Spool for a saltwater reel with a revolving spool. Positions are along the axis from the spool's middle, plus toward the handle.

- Hold 250 m of 0.55 mm line when wound to 60 mm across.
- The frame's bore is 65.6 mm. Its rings begin 24.2 mm either side of the middle; line must not slip between ring and spool.
- Frame wall at +26.5 mm. From it a bearing housing 20.6 mm across reaches in to +18.5. On the left a click wheel begins at -31.6.
- Steel shaft: ground 8.98 mm from -17.8 to +6.8, knurled to 9.06 mm from there to +14.8, then relieved up to a collar 11.5 mm across at +17.8.
- Greatest pull 107 N in the line, 3.2 N m on the shaft.
- It should start and stop easily when running free. Wet with salt water.
- 30,000 a year.

To spin up easily the spool should be light, yet tightly wound line pushes its flanges apart. I forge it in 6061-T6 near its shape, turn it all over and anodise it against salt.

The flanges are 65 mm across, 0.3 mm clear of the bore, so 0.55 mm line can't pass. At 51.4 mm overall they reach 1.5 mm under each ring. An 18 mm arbor and flange faces that lean outward leave about 92,000 mm³ up to 60 mm, or 304 m of line. A 4 mm radius at the root lets a round tool through and avoids a sharp corner where the flanges bend.

Both ends are hollowed to a hub 35.6 mm long. That removes weight and makes room for the bearing housing, 0.7 mm from the hub. The flanges stay 2 to 3 mm thick.

The reamed 9 mm bore slides over the ground shaft and is pressed on the knurl up to the collar. Both ends are alike, so it goes on either way round.

The part in CadQuery (millimetres):

```python
"""Spool. z = 0 is its middle."""

import cadquery as cq

SPOOL_W = 51.4
FLANGE_R = 32.5
ARBOR_R, HUB_W, SPOOL_BORE = 9, 35.6, 9

FLANGE_FACE = ((FLANGE_R, 21), (ARBOR_R, 14.4))  # the cone that the line lies against

end, hub = SPOOL_W / 2, HUB_W / 2
half = [FLANGE_FACE[1], FLANGE_FACE[0], (FLANGE_R, end), (FLANGE_R - 1.5, end), (FLANGE_R - 1.5, end - 3), (ARBOR_R + 2.5, hub),
        (SPOOL_BORE / 2 + 0.5, hub), (SPOOL_BORE / 2, hub - 0.5)]
part = (
    cq.Workplane("XZ")
    .polyline(half + [(r, -z) for r, z in half[::-1]])
    .close()
    .revolve(360, (0, 0, 0), (0, 1, 0))
)

# round the corners (r, z, radius) at both ends
for r, z, radius in [(*FLANGE_FACE[1], 4), (*FLANGE_FACE[0], 2.5), (FLANGE_R - 1.5, end - 3, 1)]:
    part = (
        part.edges("%CIRCLE")
        .filter(lambda e: abs(e.radius() - r) < 1e-3 and abs(abs(e.Center().z) - z) < 1e-3)
        .fillet(radius)
    )

result = part
```
